A post is needed to carry a small belt wheel beside the moving stage of a robot's arm. Measured sideways from the arm's middle, the stage ends at 28 mm, the belt runs at 55.5 mm and a guard begins at 75.5 mm. The wheel is 19 mm wide with 39 mm rims, turns on an M8 screw, and has its axis 38 mm from the post's foot. Two M5 screws come through the end plate in the belt's plane, 19 mm apart. At one end of the arm the foot stands 4 mm off its plate, and jack screws press on it 12 mm to each side of the belt to set tension and tracking. Both belt runs together pull the wheel away from the plate with up to 1.1 kN. Four a robot makes 1200 a year.

The wheel overhangs its post, so the pull tries to bend the post and tip it over. I answer that with an L shape, milled from 6061-T6 flat bar.

The upright is 12.7 mm thick and 31.75 mm wide, and starts 2 mm clear of the stage. From its middle to the belt is 19 mm, so 1.1 kN makes 21 N m. At the weakest section, across the M8 thread, that is about 37 MPa with the straight pull added.

The foot reaches out under the wheel to 72 mm. Its two M5 threads therefore lie in the belt's plane, and each screw takes a straight pull of 550 N. With a foot only under the upright, the same screws would also have to stop it tipping. The foot is 14 mm thick, which leaves 4.5 mm below the rims and gives the jack screws a flat to bear on. A 5 mm radius fills the inside corner.

CAD program (build123d, mm):

```python
"""Wheel post."""

import math
from build123d import *

UP = (0, 0, 1)
LEFT = (-1, 0, 0)
MILL_R = 5  # inside corners of milled pieces
PLATE = 12.7
WHEEL_X = 55.5
WHEEL_IN = 38
POST_X = 30
POST_W = 31.75
POST_H = 50
POST_SCREW_V = 9.5
POST_TOE = 72
POST_FOOT = 14


def facing(point, way, x_dir=None):
    return Plane(point, x_dir=x_dir, z_dir=way).location


def both(width, middle=0):
    return (middle - width / 2, middle + width / 2)


def rounds(points, way, d, length, mode=Mode.ADD):
    with Locations(*[facing(p, way) for p in points]):
        Cylinder(d / 2, length, align=(Align.CENTER, Align.CENTER, Align.MIN), mode=mode)


def holes(points, way, d, depth):
    rounds(points, way, d, depth, Mode.SUBTRACT)


def shape(*corners):
    """A face through corners (x, y) or (x, y, radius)."""
    ends, edges = [], []
    for k, corner in enumerate(corners):
        here = Vector(corner[:2])
        a, b = ((Vector(c[:2]) - here).normalized() for c in (corners[k - 1], corners[(k + 1) % len(corners)]))
        radius, half = corner[2] if len(corner) > 2 else 0, math.radians(a.get_angle(b)) / 2
        reach = radius / math.tan(half)
        ends.append((here + a * reach, here + (a + b).normalized() * radius * (1 / math.sin(half) - 1), here + b * reach))
    for (start, middle, end), (following, _, _) in zip(ends, ends[1:] + ends[:1]):
        if (end - start).length > 1e-6:
            edges.append(Edge.make_three_point_arc(start, middle, end))
        if (following - end).length > 1e-6:
            edges.append(Edge.make_line(end, following))
    return Face(Wire(edges))


def along(face, plane, span, mode=Mode.ADD):
    """Extrudes a face drawn on a plane between two heights above it."""
    extrude(plane.offset(min(span)) * face, amount=abs(span[1] - span[0]), dir=plane.z_dir, mode=mode)


with BuildPart() as post:
    face = POST_X + PLATE
    along(shape((POST_X, 0), (POST_TOE, 0), (POST_TOE, POST_FOOT), (face, POST_FOOT, MILL_R), (face, POST_H), (POST_X, POST_H)), Plane.XZ, both(POST_W))
    holes([(face, 0, WHEEL_IN)], LEFT, 8, PLATE)
    holes([(WHEEL_X, v, 0) for v in both(2 * POST_SCREW_V)], UP, 5, POST_FOOT)

result = post.part
```
